This is the turning outer part of an aircraft motor. It carries the magnets round the stator and passes their torque to the propeller.

Heights are from the motor's mounting face, on the shaft's axis. The magnet ring, with its own back iron, is 146 mm outside and lies from 20 to 84; it runs 0.8 mm from the stator, whose windings end at 91. The fixed base's outer flange reaches up to 8; the heads of its six M6 screws, on a 145 mm circle, stand on it up to 11.3. The shaft's 76 mm flange ends at 98, and a 30 mm spigot rises from it to 124. The flange has six M8 threads on a 60 mm circle, for the propeller, and three M5 threads midway between them. The propeller's flat, 84 mm wide hub sits at 110. A 5 mm dowel must keep out the wrong hand: one hand has its dowel hole 23 mm from the axis, the other 34.

Peak torque is 76 N m at up to 2400 rpm. The windings need air. 160 a year.

With only 0.8 mm of air gap, the magnets must run true to the shaft. I turn the bell from 6061-T6 bar and cut the magnet seat and the 30 mm spigot bore in one chucking. The ring has its own back iron, so the bell needn't be magnetic and can be light.

It is 152 mm across, which leaves a 3 mm wall round the ring. A 1 mm shoulder at height 84 stops the ring. The open lip ends at 13, 5 mm above the base but only 1.7 mm above the heads of its screws, which lie right under it.

The roof fills the 12 mm between shaft flange and propeller hub and is clamped between them. Outside the hub it slopes down. Six curved vents, 16 mm wide on a radius of 57 mm, let air out over the windings. The six spokes between them are about 12 mm wide, and each takes only 76,000 / 57 / 6 = 222 N.

Three countersunk M5 screws hold the bell while the propeller is off; their heads lie 0.2 mm under the face. Both dowel holes are in every bell, so one piece serves either hand.

The part in CadQuery (millimetres):

```python
"""Bell. It is let down over the stator on a jacking mandrel, which stands in the shaft's bore and carries on its spigot."""

import math
import cadquery as cq

CLEAR = {3: 3.4, 4: 4.5, 5: 5.5, 6: 6.6, 8: 9, 10: 11}  # clearance holes, ISO 273 medium
LEAD_IN = 0.5
SUNK = 0.2  # countersunk heads lie this far under the face
SINK = 11.2 + 2 * SUNK  # for M5, ISO 10642
BELL_D, BELL_LIP, BELL_IN, BELL_TOP, BELL_BOSS_D, BELL_ROOF_D = 152, 13, 98, 110, 84, 144
VENT_R, VENT_W, VENT_ARC = 57, 16, 32
STACK_Z = 22
STACK_L = 60
RING_D = 146
RING_L = 64
SPIGOT_D = 30
PROP_BOLTS = 60
HAND_PIN, HAND_PIN_Y = (5, 20), {True: 23, False: 34}  # a dowel that only the right propeller fits: clockwise, anticlockwise


def polar(radius, degrees):
    return radius * math.cos(math.radians(degrees)), radius * math.sin(math.radians(degrees))


def turned(profile):
    """A solid of revolution about z from its half section (radius, z)."""
    return cq.Workplane("XZ").polyline(profile).close().revolve(360, (0, 0), (0, 1))


RING_Z = STACK_Z + (STACK_L - RING_L) / 2
BELL_OUTSIDE = [(BELL_BOSS_D / 2, BELL_TOP), (BELL_BOSS_D / 2 + 2, BELL_TOP - 2), (BELL_D / 2 - 6, BELL_TOP - 6), (BELL_D / 2, BELL_IN), (BELL_D / 2, BELL_LIP)]
RING_SEAT_R = RING_D / 2 + 0.04
BELL_INSIDE = [(RING_SEAT_R + LEAD_IN, BELL_LIP), (RING_SEAT_R, BELL_LIP + LEAD_IN), (RING_SEAT_R, RING_Z + RING_L), (BELL_ROOF_D / 2, RING_Z + RING_L),
    (BELL_ROOF_D / 2, BELL_IN - 3), (BELL_ROOF_D / 2 - 3, BELL_IN), (SPIGOT_D / 2, BELL_IN), (SPIGOT_D / 2, BELL_TOP)]


def vent_cutter():
    """An arc-shaped slot with round ends, centred on +x."""
    inner, outer, half = VENT_R - VENT_W / 2, VENT_R + VENT_W / 2, VENT_ARC / 2
    (x, y), (dx, dy) = polar(VENT_R, half), polar(VENT_W / 2, half + 90)
    return (
        cq.Workplane("XY", origin=(0, 0, BELL_IN))
        .moveTo(*polar(outer, -half))
        .threePointArc((outer, 0), polar(outer, half))
        .threePointArc((x + dx, y + dy), polar(inner, half))
        .threePointArc((inner, 0), polar(inner, -half))
        .threePointArc((x + dx, -y - dy), polar(outer, -half))
        .close()
        .extrude(BELL_TOP - BELL_IN)
    )


bell = turned(BELL_OUTSIDE + BELL_INSIDE)
vent = vent_cutter()
for k in range(6):
    bell = bell.cut(vent.rotate((0, 0, 0), (0, 0, 1), 60 * k))

bell = (
    bell.copyWorkplane(cq.Workplane("XY", origin=(0, 0, BELL_TOP)))
    .polarArray(PROP_BOLTS / 2, 0, 360, 6)
    .hole(CLEAR[8], BELL_TOP - BELL_IN)
)
bell = (
    bell.copyWorkplane(cq.Workplane("XY", origin=(0, 0, BELL_TOP)))
    .pushPoints([(0, y) for y in HAND_PIN_Y.values()])
    .hole(HAND_PIN[0], BELL_TOP - BELL_IN)
)
bell = (
    bell.copyWorkplane(cq.Workplane("XY", origin=(0, 0, BELL_TOP)))
    .polarArray(PROP_BOLTS / 2, 30, 360, 3)
    .cskHole(CLEAR[5], SINK, 90, BELL_TOP - BELL_IN)
)

result = bell
```
